The upper fitting of a suspension insulator hangs on the ball above and grips a ceramic head through cement, at 70 kN failing load and 35 kN proof. Depths run down from the ball seat's apex. The head's flat top is at 33.8 mm under a 3 mm cushion; it is 80 mm across at 52, 72 at 91, and meets a sloping shed at 97. The socket follows IEC 60120 size 16A: neck 19.2 to 20.8 mm, mouth 14.5 to 16.1 high, room at least 34.5 across and 21.6 high. A spring clip 5.5 mm high and 23 mm over its feet slides 30 mm out opposite the mouth, and needs two jambs 16 mm apart, 23 mm from the axis. As the ball leaves sideways, by about 34 mm, a rib at 69 mm radius on the unit above must clear the fitting. Outdoors; 500,000 a year.

A bell with an undercut socket on top suits sand casting on two cores. Ductile iron gives a yield of 310 MPa, and zinc protects it outdoors.

The bore narrows from 92 to 86 mm at the lip, which hooks under the cement but lets the 80 mm head in. This 14° cone tries to burst the rim: with friction of 0.15, 70 kN gives a hoop force of 26.5 kN. The rim is thickened to 110 mm outside, about 100 mm² of section, for 265 MPa. Higher up the wall can fall to 4.5 mm.

The boss is 64 mm across, which leaves the passing rib about 3 mm. The lips are cut back to 21 mm from the axis so that the ball is free early. The neck flares by 12° to let the shank tilt. The clip's way runs level with the socket floor, past the jambs, to a 17 × 10.5 mm window whose lower sill drains the socket.

The part in CadQuery (millimetres):

```python
"""Cap. z runs up the axis, and the ball seat's apex lies at z = 148.8 (SEAT_Z), so a depth d is at z = 148.8 - d."""

from math import acos, atan2, cos, hypot, radians, sin, tan
import cadquery as cq

SPACING = 146
ROOT_Z = 51.5
HEAD_TOP = 115
PAD_T = 3
RIM_GAP = 3.5  # open air between iron and glaze, which drains and takes up the head's scatter
BALL_H = 12.8
BALL_END = -10
BEARING_R, END_R, EDGE_R = 23, 50, 3
CAP_Z, CAP_TOP, BELL_TOP = ROOT_Z + RIM_GAP, 155, HEAD_TOP + PAD_T
BOSS_D, BOSS_R, BELL_D, BELL_R = 64, 16, 100, 34
HOOP_D, HOOP_H, HOOP_R = 110, 10, 3  # thick rim against spreading
LIP_D = 86  # hooks under the cement
SEAM_R, SEAM_H, CAST_R = 2.5, 0.6, 1  # parting seam; rounded edges of the openings
DRAFT, CROWN_H = 2, 1  # the mouth's face and the boss's top draw from the sand
CAP = [(0, CAP_TOP + CROWN_H, 0), (BOSS_D / 2 - BOSS_R, CAP_TOP - BOSS_R, -BOSS_R), (40, 127.5, 7),
       (BELL_D / 2 - BELL_R, 92.5, -BELL_R), (66, 76, 16),
       *[(HOOP_D / 2 - HOOP_R, CAP_Z + z, -HOOP_R) for z in (HOOP_H - HOOP_R, HOOP_R)], (0, CAP_Z, 0)]
BELL = [(0, BELL_TOP, 0), (22, BELL_TOP - 22, -22), (36, 68, -10), (LIP_D / 2, CAP_Z, 0), (0, CAP_Z, 0)]
NECK_W, ROOM_D, ROOM_H, MOUTH_H = 20.2, 35.5, 22.4, 15.2
MOUTH_R, SILL_H = 3.5, 0.1  # the mouth has the ball's outline, so its bottom rises to each side
NECK_FLARE = 12  # lets the shank tilt
FACE_X, FACE_R = -21, 18  # the lips end here: the next ball is free before its ribs reach the boss
SEAT_Z = BALL_END + BALL_H + SPACING
FLOOR_Z = SEAT_Z - ROOM_H
WINDOW_X, WINDOW_W, WINDOW_H, WINDOW_R = 28.5, 17, 10.5, 2.5
GUIDE_X, GUIDE_W, GUIDE_H = 22, 30.5, 7  # takes the drawn clip's feet, clear of the ball
JAMB_X, JAMB_GAP, JAMB_R, LEAD_IN = 23, 16, 1.3, radians(50)
WINDOW_Z = FLOOR_Z + GUIDE_H / 2
WAY = [*[(x, GUIDE_W, GUIDE_H) for x in (0, GUIDE_X)], *[(x, WINDOW_W, WINDOW_H) for x in (WINDOW_X, BELL_D / 2)]]
JAMB_Y = JAMB_GAP / 2 + JAMB_R
RAMP = (JAMB_X - GUIDE_W / 2 * cos(LEAD_IN) - JAMB_R * sin(LEAD_IN),
        JAMB_Y + GUIDE_W / 2 * sin(LEAD_IN) - JAMB_R * cos(LEAD_IN))
JAMB_LINE = [(*RAMP, 0), (JAMB_X, JAMB_Y, JAMB_R), (JAMB_X + 3, 10, -1.5), (BOSS_D / 2, 11, 0)]


def tangents(rounds):
    """The straight run from each round to the next, as its two ends."""
    runs = []
    for (ax, ay, ra), (bx, by, rb) in zip(rounds, rounds[1:]):
        dx, dy = bx - ax, by - ay
        left = atan2(dy, dx) + acos((rb - ra) / hypot(dx, dy))
        x, y = cos(left), sin(left)
        runs.append(((ax - x * ra, ay - y * ra), (bx - x * rb, by - y * rb)))
    return runs


def contour(plane, rounds):
    """Lines and arcs along a row of rounds, from its first corner to its last."""
    runs = tangents(rounds)
    path = plane.moveTo(*runs[0][0]).lineTo(*runs[0][1])
    for (start, end), (_, _, r) in zip(runs[1:], rounds[1:]):
        if r:
            path = path.tangentArcPoint(start, relative=False)
        path = path.lineTo(*end)
    return path


def turned(rounds):
    """A section that begins and ends on the axis, revolved."""
    return contour(cq.Workplane("YZ"), rounds).close().revolve(360, (0, 0), (0, 1))


def cut_rounded(body, tool, radius):
    """Cut the tool from the body and round the edges where it breaks the skin."""
    skins = [cq.Compound.makeCompound(part.faces().vals()) for part in (body, tool)]

    def on_both(edge):
        middle = cq.Vertex.makeVertex(*edge.positionAt(0.5).toTuple())
        return all(skin.distance(middle) < 0.01 for skin in skins)

    return body.cut(tool).edges().filter(on_both).fillet(radius)


def lens(end, height, edge):
    """The section of a ball, or of the mouth that passes it."""
    return (
        cq.Sketch()
        .push([(0, end + END_R)]).circle(END_R)
        .push([(0, end + height - BEARING_R)]).circle(BEARING_R, mode="i")
        .reset().vertices().fillet(edge)
    )


def necked(room):
    """A section of the socket, with the flared neck that rises from it."""
    throat, top = SEAT_Z + 1, CAP_TOP + 10
    flare = NECK_W / 2 + (top - throat) * tan(radians(NECK_FLARE))
    side = [(NECK_W / 2, WINDOW_Z), (NECK_W / 2, throat), (flare, top)]
    neck = side + [(-x, y) for x, y in reversed(side)]
    reach = NECK_W / 2 + 0.1
    return (
        room.reset().polygon(neck + neck[:1]).clean()
        .reset().vertices(cq.selectors.BoxSelector((-reach, WINDOW_Z, -1), (reach, top + 1, 1))).fillet(EDGE_R)
        .reset()
    )


def socket():
    """The hollow in the boss, run out through mouth, neck and window."""
    # the ball's room, under its spherical seat
    room = (
        cq.Sketch()
        .push([(0, SEAT_Z)]).rect(ROOM_D, 2 * ROOM_H)
        .push([(0, SEAT_Z - BEARING_R)]).circle(BEARING_R, mode="i")
        .reset().vertices(">Y").fillet(EDGE_R)
    )
    half = necked(room).push([(BELL_D / 4, CAP_TOP)]).rect(BELL_D / 2, BELL_D, mode="i").reset()

    # the clip's way and the window
    sections = [
        cq.Sketch().rect(width, height).vertices().fillet(WINDOW_R).reset()
        .moved(cq.Location(cq.Vector(0, WINDOW_Z, x)))
        for x, width, height in WAY
    ]
    way = cq.Workplane("YZ").placeSketch(*sections).loft(ruled=True)

    # jambs
    jamb = (
        contour(cq.Workplane("XY", origin=(0, 0, WINDOW_Z)), JAMB_LINE)
        .close()
        .extrude(GUIDE_H, both=True)
    )
    way = way.cut(jamb).cut(jamb.mirror("XZ"))

    # ball room
    ball_room = cq.Workplane("YZ").placeSketch(half).revolve(360, (0, 0), (0, 1))

    # T-shaped mouth
    mouth = (
        cq.Workplane("YZ")
        .placeSketch(necked(lens(FLOOR_Z + SILL_H, MOUTH_H, MOUTH_R)))
        .extrude(-BELL_D / 2)
    )
    return way.union(ball_room).union(mouth)


def cap_body():
    """Bell and boss, with the boss cut back round the mouth."""
    spread = BELL_D / 2 * tan(radians(DRAFT))
    centre = (FACE_X - BELL_D / 2, FLOOR_Z - 1 + BELL_D / 2)
    sections = [
        cq.Sketch().rect(BELL_D + 2 * s, BELL_D + 2 * s).vertices().fillet(FACE_R + s).reset()
        .moved(cq.Location(cq.Vector(*centre, y)))
        for y, s in ((-BELL_D / 2, spread), (0, 0), (BELL_D / 2, spread))
    ]
    face = cq.Workplane("XZ").placeSketch(*sections).loft(ruled=True)
    return cut_rounded(turned(CAP), face, EDGE_R)


def seams():
    """The low ridge that the mould's parting leaves down each side of the bell."""
    path = contour(cq.Workplane("XZ"), CAP[2:6]).wire()  # from the boss's foot to the hoop
    line = path.val()
    start = cq.Plane(origin=line.startPoint(), xDir=(0, 1, 0), normal=line.tangentAt(0))
    ridge = cq.Workplane(start).center(0, SEAM_H - SEAM_R).circle(SEAM_R).sweep(path)
    limit = cq.Workplane("XY").box(HOOP_D - SEAM_H, HOOP_D, 2 * CAP_TOP)  # runs out at the hoop
    return ridge.intersect(limit).mirror("YZ", union=True)


cap = cut_rounded(cap_body(), socket(), CAST_R).union(seams()).cut(turned(BELL))

result = cap
```
